- Closes a cast module housing from above.
- Datum: housing's front (x), middle (y), lowest face (z).
- Housing: rim at z 7.8, falling by 0.1 toward the rear posts; M2 threads at (17.6, ±7). Two rear posts fill x 66.5 to 70 outside y ±8.3. Their fronts overhang from (68.4, z 8.8) to (66.5, z 10).
- Rim gaskets: two soft beads, at y ±5.55 from x 20.6 to 46.6 and y ±8 from x 49 to 66.2, stand proud of the rim. Pressed down to z 7.8 by a flat underside, each pushes the cover up with about 7 N.
- Cage: takes a module 18.35 wide, with its top at z 10.8 from x 25.6 back.
- Board: top at z 8.55, untouched. A heat pad, 6 x 10 at x 61, needs a face 1.15 above it.
- Fibre plug: sleeve 12.4 x 7.7, axis z 5.75, from the front. Its socket's plate, 14.2 x 8.4, fills x 13.9 to 15.1.
- Behind the plate: a shield gasket, 10.6 x 8, squeezed from 1.5 to 1.2 against a wall at x 16.3; a ferrule's flange, 7 x 3, from there to x 18.3, and its pin keeper, as large, to x 18.5; a slot for its fibre ribbon, 5.7 wide, on to x 20.4. The housing's seats for them are open at the rim.
- Latch arms, y 8.6 to 9, and y 7.8 to 9 behind x 34.5, slide 2.5; top z 8.4, lugs to z 9.6 at x 38.5 to 43, ends behind x 44 only to z 7.2. Their springs, 1.6 thick, lie at y ±7.55, z 6.4, from x 21.5 to 31, in pockets open at the rim.
- Label: 29.5 x 15 x 0.1 at x 43.2, clear of the cage.
- Cage flaps push back with 62 N at x 44.2.
- Yearly need: 200,000.

Two threads at the front and two overhanging posts at the rear suggest a lid that hooks and swings. Toes go under the posts with 0.02 mm of height to spare, then two countersunk holes take the screws. The 62 N from the flaps puts about 31 N of shear on each screw, or 15 MPa.

It is a zinc die casting, plated with copper and nickel. Every feature, countersinks included, lies along one pull, so the tool needs no slides.

The roof is 0.9 mm thick over the board. The label lies in a recess 0.15 mm deep, which keeps its 0.1 mm below the cage face and leaves 0.75 mm of roof. Inside, the cover clears the board by 0.2 mm, and a low pedestal sets the pad's 1.15 mm gap. A tongue 0.7 mm thick runs back over the card to x 76. The nose stands up to z 12.

The model, in FreeCAD:

```python
"""Cover."""

import FreeCAD as App
import Part
from FreeCAD import Vector
from math import copysign, radians, tan

WIDTH, HEIGHT, LENGTH = 18.35, 8.5, 78
HALF = WIDTH / 2
BASE = 2.3  # behind its nose, the housing's underside lies so far above its lowest face
TOP = BASE + HEIGHT
STOP_X = LENGTH - 4.2
SHOULDER_X = STOP_X - 29.6  # latch shoulders
CARD_X, CARD_HALF, CARD_T = STOP_X + 2.5, 8.2, 1.0
CARD_BACK = TOP - 2.25
CARD_FACE = CARD_BACK - CARD_T
SEAM, EDGE_R, DRAFT, CORE_DRAFT, FLOOR_R = TOP - 3, 0.3, 1, 3, 0.4
NOSE_TOP, NOSE_X, SLOPE_X = TOP + 1.2, 10.9, 13.3
LEAN = 0.15
CEILING = TOP - 0.9
POST_X, REAR_X, POST_Y = 66.5, 70, 8.3
TOE_X, TOE_Z, POST_Z = 68.4, 8.8, 10
TONGUE_X, TONGUE_HALF, TONGUE_T = 76, 6.8, 0.7
LABEL_X = 43.2
LABEL_L = 29.5
LABEL_W = 15
LABEL_R = 1.2
RECESS = 0.15
SCREW_X = 17.6
SCREW_Y = 7
SCREW_D = 2
SINK_D = 3.7
BAY_X, BAY_HALF, LEDGE_Y, CARD_GAP = 20.4, 5, 6.85, 0.2
BOARD_X = 36
NECK_HALF = 4.8
STEP_X = 46.5
BOARD_HALF = 7.5
WIDE_X = 67
LENS_X = 56
BEAM_H, MIRROR_X = 1.8, 2.6
AXIS = CARD_FACE - BEAM_H
ARRAY_X = LENS_X + MIRROR_X
CHIP_X = ARRAY_X + 1.4
PAD_L = 6
PAD_W = 10
PAD_SQUEEZED = 1.15
PAD_X = CHIP_X + 1
VESTIGE = 0.5
MT_L = 8
FLANGE_W = 7
FLANGE_H = 3
FLANGE_L = 2
PIN_PITCH = 4.6
KEEPER_T = 0.2
MOUTH_HALF, MOUTH_Z = 6.5, 4.3
CATCH_X, MATED = 2, 8.3
FACE_X = CATCH_X + MATED
BULKHEAD_X = FACE_X + MT_L - FLANGE_L
KEEPER_X = FACE_X + MT_L
GASKET_W = 10.6
GASKET_SQUEEZED = 1.2
LEAD_IN, LEAD_IN_H = 0.5, 1.1  # ramps that squeeze the gasket as the halves close on it
BACK_T, BACK_HALF = 1.2, 7.1
BACK_X = BULKHEAD_X - GASKET_SQUEEZED - BACK_T
STROKE, PLAY = 2.5, 0.1
STRIP = 0.4
ARM_Y = 8.8
ARM_Z = 6.4
ARM_H = 4
GROOVE_Y = ARM_Y - STRIP / 2 - PLAY
DIP_X, DIP, DIP_ANGLE = 37, 0.8, 20
DIP_RUN = DIP / tan(radians(DIP_ANGLE))
RAMP_X = SHOULDER_X + 0.1
RAMP_L = 2.4
RAMP_H = 1.6
LEAD_OFF_L, LEAD_OFF = 0.7, 0.3  # on the shoulder's edge: a flap that is lifted this near to flush rides off
LUG_X0, LUG_X1, LUG_H = 41, 43, 1.2
SPRING_X = 21.5
SPRING_Y = 7.55
SPRING_D = 1.6
SPRING_L = 9.5
POCKET_Y, POCKET_H = SPRING_Y - SPRING_D / 2 - 0.05, SPRING_D + 2 * PLAY
LANCE_X = SPRING_X + SPRING_L
SIDES = (1, -1)


def block(xs, ys, zs):
    """A box between two values on each axis."""
    size = [abs(b - a) for a, b in (xs, ys, zs)]
    return Part.makeBox(*size, Vector(min(xs), min(ys), min(zs)))


def uprights(solid):
    """The edges of a prism that run along Z."""
    return [e for e in solid.Edges if e.BoundBox.ZLength > 0.1]


def prism(points, direction):
    """A polygon, extruded."""
    return Part.Face(Part.makePolygon([*points, points[0]])).extrude(direction)


def outline(points, z, r=0, grow=0):
    """A polygon at height z, its corners rounded by r, then grown to all sides."""
    points = [Vector(x, y, z) for x, y in points]
    corners = []
    for before, point, after in zip(points[-1:] + points[:-1], points, points[1:] + points[:1]):
        u, v = (point - before).normalize(), (after - point).normalize()
        turn = u.cross(v).z
        if r:
            centre = point + (v - u) * (r / abs(turn))
            radius = copysign(r, turn) + grow
            start, end = Vector(u.y, -u.x, 0), Vector(v.y, -v.x, 0)
            middle = (start + end).normalize()
            corners.append([centre + n * radius for n in (start, middle, end)])
        else:
            corners.append([point + (u - v) * (grow / turn)])
    edges = []
    for corner, following in zip(corners, corners[1:] + corners[:1]):
        if r:
            edges.append(Part.Arc(*corner).toShape())
        edges.append(Part.LineSegment(corner[-1], following[0]).toShape())
    return Part.Wire(edges)


def drafted(points, z, height, taper, r=0):
    """An outline, extruded from height z, that narrows by the taper angle."""
    grow = -abs(height) * tan(radians(taper))
    return Part.makeLoft([outline(points, z, r), outline(points, z + height, r, grow)], True, True)


def plan(half):
    """The points of an outline that is symmetric about the module's middle."""
    return [(x, -y) for x, y in half] + half[::-1]


def across(points, half=WIDTH):
    """A side profile of (x, z) points, extruded to both sides of the middle."""
    return prism([Vector(x, -half, z) for x, z in points], Vector(0, 2 * half, 0))


def arm_groove(side):
    """Guides a slider arm, and deepens into the pocket that the cage's flap drops into."""
    dip, floor = DIP_X - STROKE - 2 * PLAY, GROOVE_Y - DIP
    points = [(-1, GROOVE_Y), (dip, GROOVE_Y), (dip + DIP_RUN, floor), (SHOULDER_X, floor),
              (SHOULDER_X, HALF - LEAD_OFF), (SHOULDER_X + 2 * LEAD_OFF_L, HALF + LEAD_OFF), (SHOULDER_X, WIDTH), (-1, WIDTH)]
    reach = ARM_H / 2 + PLAY
    return prism([Vector(x, side * y, ARM_Z - reach) for x, y in points], Vector(0, 0, 2 * reach))


def cover_outside():
    """The cover before it is hollowed."""
    inner = POST_Y - PLAY
    body = [(LEAN, HALF), (TOE_X, HALF)]
    rear = [(POST_X, inner), (REAR_X, inner)]
    tongue = [(POST_X, TONGUE_HALF), (TONGUE_X - 0.6, TONGUE_HALF), (TONGUE_X, TONGUE_HALF - 0.6)]
    cover = drafted(plan(body), SEAM, NOSE_TOP - SEAM, 0.6)
    for half in (rear, tongue):
        cover = cover.fuse(drafted(plan(half), SEAM, NOSE_TOP - SEAM, 0.6)).removeSplitter()
    cover = cover.cut(across([(NOSE_X, NOSE_TOP), (SLOPE_X, TOP), (LENGTH, TOP), (LENGTH, NOSE_TOP)])).removeSplitter()
    cover = cover.makeFillet(EDGE_R, [e for e in cover.Edges
                                      if e.CenterOfMass.z > TOP - 0.01 and abs(e.CenterOfMass.y) > HALF - 0.1])
    cover = cover.makeChamfer(0.2, [e for e in cover.Edges
                                    if e.CenterOfMass.z > TOP - 0.01 and e.CenterOfMass.x > REAR_X + 1])

    # The toes lie close under the slope of the shell's posts
    gap = 0.2
    rise = gap * (POST_Z - TOE_Z) / (TOE_X - POST_X) - gap / 10
    toe = [(TOE_X + 1, SEAM - 1), (TOE_X - gap, SEAM - 1), (TOE_X - gap, TOE_Z + rise),
           (POST_X - gap, POST_Z + rise), (POST_X - gap, TOP + 1), (TOE_X + 1, TOP + 1)]
    for side in SIDES:
        profile = Part.Face(outline(toe, -side * (inner - 0.03), 0.4))
        profile.rotate(Vector(0, 0, 0), Vector(1, 0, 0), 90)
        cover = cover.cut(profile.extrude(Vector(0, side * (WIDTH - inner + 0.03), 0)))

    label = block((LABEL_X - LABEL_L / 2 - 0.3, LABEL_X + LABEL_L / 2 + 0.3),
                  (-LABEL_W / 2 - 0.3, LABEL_W / 2 + 0.3), (TOP - RECESS, TOP - RECESS + 1))
    cover = cover.cut(label.makeFillet(LABEL_R + 0.3, uprights(label)))
    down = Vector(0, 0, -1)
    for side in SIDES:
        head = Vector(SCREW_X, side * SCREW_Y, TOP)
        cover = cover.cut(Part.makeCylinder((SCREW_D + 0.2) / 2, HEIGHT, head, down))
        cover = cover.cut(Part.makeCone(SINK_D / 2, 0, SINK_D / 2, head, down))
    return cover.removeSplitter()


cover = cover_outside()
cover = cover.cut(block((REAR_X - 0.1, LENGTH), (-HALF, HALF), (SEAM, TOP - TONGUE_T)))

# The plug's mouth
mouth_top = AXIS + MOUTH_Z
seat, ear, room = BACK_X + BACK_T + PLAY, BACK_HALF + PLAY + VESTIGE, GASKET_W / 2 + 0.2
wide = MOUTH_HALF + HEIGHT * tan(radians(CORE_DRAFT))
mouth = prism(
    [Vector(-2, y, z) for y, z in [(-MOUTH_HALF, mouth_top), (MOUTH_HALF, mouth_top),
                                   (wide, mouth_top - HEIGHT), (-wide, mouth_top - HEIGHT)]],
    Vector(seat - 0.5 + 2, 0, 0),
)
mouth = mouth.makeFillet(FLOOR_R, [e for e in mouth.Edges
                                   if e.CenterOfMass.z > mouth_top - 0.01 and e.BoundBox.XLength > 1])
cover = cover.cut(mouth)

# The seat of the socket's back with room for its gate, and the gasket's room with its lead-in
socket = plan([(BACK_X, ear), (seat, ear), (seat, room), (BULKHEAD_X - 0.05, room)])
cover = cover.cut(drafted(socket, mouth_top, SEAM - 1 - mouth_top, -DRAFT, 0.2))
cover = cover.cut(across([(BULKHEAD_X - 0.2, SEAM + LEAD_IN_H), (BULKHEAD_X - 0.05, SEAM + LEAD_IN_H),
                          (BULKHEAD_X + LEAD_IN, SEAM), (BULKHEAD_X - 0.2, SEAM)], room))

# The board's bay
step = STEP_X + 1.1
bay = plan([(BAY_X, BAY_HALF), (step, BAY_HALF), (step + LEDGE_Y - BAY_HALF, LEDGE_Y), (REAR_X - 1.1, LEDGE_Y)])
bay = drafted(bay, CEILING, SEAM - 1 - CEILING, -CORE_DRAFT, 0.6)
cover = cover.cut(bay.makeFillet(FLOOR_R, [e for e in bay.Edges if e.CenterOfMass.z > CEILING - 0.01]))

# Board seat, and the relief that lets the cover swing on its toes
board = plan([(BOARD_X, NECK_HALF), (STEP_X, NECK_HALF), (STEP_X + BOARD_HALF - NECK_HALF, BOARD_HALF),
              (WIDE_X, BOARD_HALF), (WIDE_X + CARD_HALF - BOARD_HALF, CARD_HALF), (CARD_X, CARD_HALF)])
board = Part.Face(outline(board, CARD_BACK + CARD_GAP, grow=PLAY)).extrude(Vector(0, 0, -1))
cover = cover.cut(board.makeFillet(0.5 + PLAY, [e for e in uprights(board)
                                                if STEP_X + 1 < e.CenterOfMass.x < WIDE_X - 1]))
cover = cover.cut(block((POST_X, LENGTH), (-POST_Y, POST_Y), (SEAM, CARD_BACK + CARD_GAP))).removeSplitter()
cover = cover.makeFillet(EDGE_R, [e for e in cover.Edges
                                  if e.CenterOfMass.z < SEAM + 0.01 and e.CenterOfMass.x > TOE_X - 0.3])

# Tongues that close the ferrule's seat and the ribbon slot, and the heat pedestal
cover = cover.fuse(block((BULKHEAD_X + LEAD_IN, KEEPER_X), (-FLANGE_W / 2, FLANGE_W / 2), (AXIS + FLANGE_H / 2 + PLAY, SEAM)))
slot_x0, slot_x1 = KEEPER_X + KEEPER_T + PLAY, BAY_X - 0.2
slot_half = (PIN_PITCH + 0.9) / 2
cover = cover.fuse(drafted(plan([(slot_x0, slot_half), (slot_x1, slot_half)]), SEAM, AXIS + 0.6 - SEAM, CORE_DRAFT))
pedestal = block((PAD_X - PAD_L / 2 - 0.3, PAD_X + PAD_L / 2 + 0.3),
                 (-PAD_W / 2 - 0.3, PAD_W / 2 + 0.3), (CARD_BACK + PAD_SQUEEZED, CEILING))
cover = cover.fuse(pedestal.makeFillet(1, uprights(pedestal))).removeSplitter()

# Lids of the spring pockets, upper halves of the latch shoulders, arm grooves, and pockets that keep the lugs from spreading
dip = GROOVE_Y - DIP
for side in SIDES:
    cover = (
        cover
        .fuse(block((SPRING_X + 2 * PLAY, LANCE_X), (side * (POCKET_Y + PLAY), side * GROOVE_Y), (ARM_Z + POCKET_H / 2, SEAM)))
        .fuse(block((SHOULDER_X, RAMP_X + RAMP_L - 2 * PLAY), (side * (dip + PLAY), side * HALF), (ARM_Z + RAMP_H / 2 + PLAY, SEAM)))
        .removeSplitter()
        .cut(arm_groove(side))
        .cut(block((LUG_X0 - STROKE - 0.2, LUG_X1 + 0.2), (side * (dip - 0.2), side * (dip + STRIP + 2 * PLAY)),
                   (SEAM, ARM_Z + ARM_H / 2 + LUG_H + 2 * PLAY)))
    )

result = cover.removeSplitter()
Part.show(result)
```
